Each jaw of a gripper leans against two upright steel ribs, and one M10 bolt keeps it there. We need the piece behind the ribs that ties them together and takes the bolt's far end.

Zero is the bolt's axis. The ribs are 8 mm thick with their centre lines 34 mm apart. Their rear edges lie 25 mm behind the jaw and are straight from 32 mm below to 32 mm above. A steel tube round the bolt, 20 mm outside, fills the 25 mm between jaw and this piece and takes the tightening force. Between the ribs of one jaw, a valve's body starts 32 mm up and reaches 32 mm behind the jaw.

Clamping force goes straight from jaw to ribs. With the gripper open, the bolt only keeps about 2 kg of jaw in place. Two per gripper, 400 a year, painted, for rough indoor use.

Little force comes through here, so stiffness and room for welding set the sizes. The bridge is a flat S235 plate, 8 mm thick like the ribs, laser cut and welded across their rear edges.

It is 54 mm wide, while the ribs measure 42 mm over their outer faces. The 6 mm ledge at each side takes a fillet weld. At 50 mm high it stays 7 mm inside the ends of the straight edges, and 7 mm below the valve's body, which passes over it.

The single hole is 11 mm, so the M10 bolt still finds its way after welding. The 20 mm tube bears on the metal round it, and tightening the bolt squeezes tube and plate without bending the bridge between the ribs. The corners are rounded to 8 mm.

CAD program (CadQuery, mm):

```python
"""Jaw bridge."""

import cadquery as cq

BRIDGE_W, BRIDGE_H, BRIDGE_T = 54, 50, 8
CLEAR = {4: 4.5, 5: 5.5, 6: 6.6, 8: 9, 10: 11, 12: 13.5}

plate = (
    cq.Workplane("XY")
    .box(BRIDGE_W, BRIDGE_H, BRIDGE_T, centered=(True, True, False))
    .edges("|Z")
    .fillet(8)
    .faces(">Z")
    .workplane()
    .hole(CLEAR[10])
)

result = plate
```
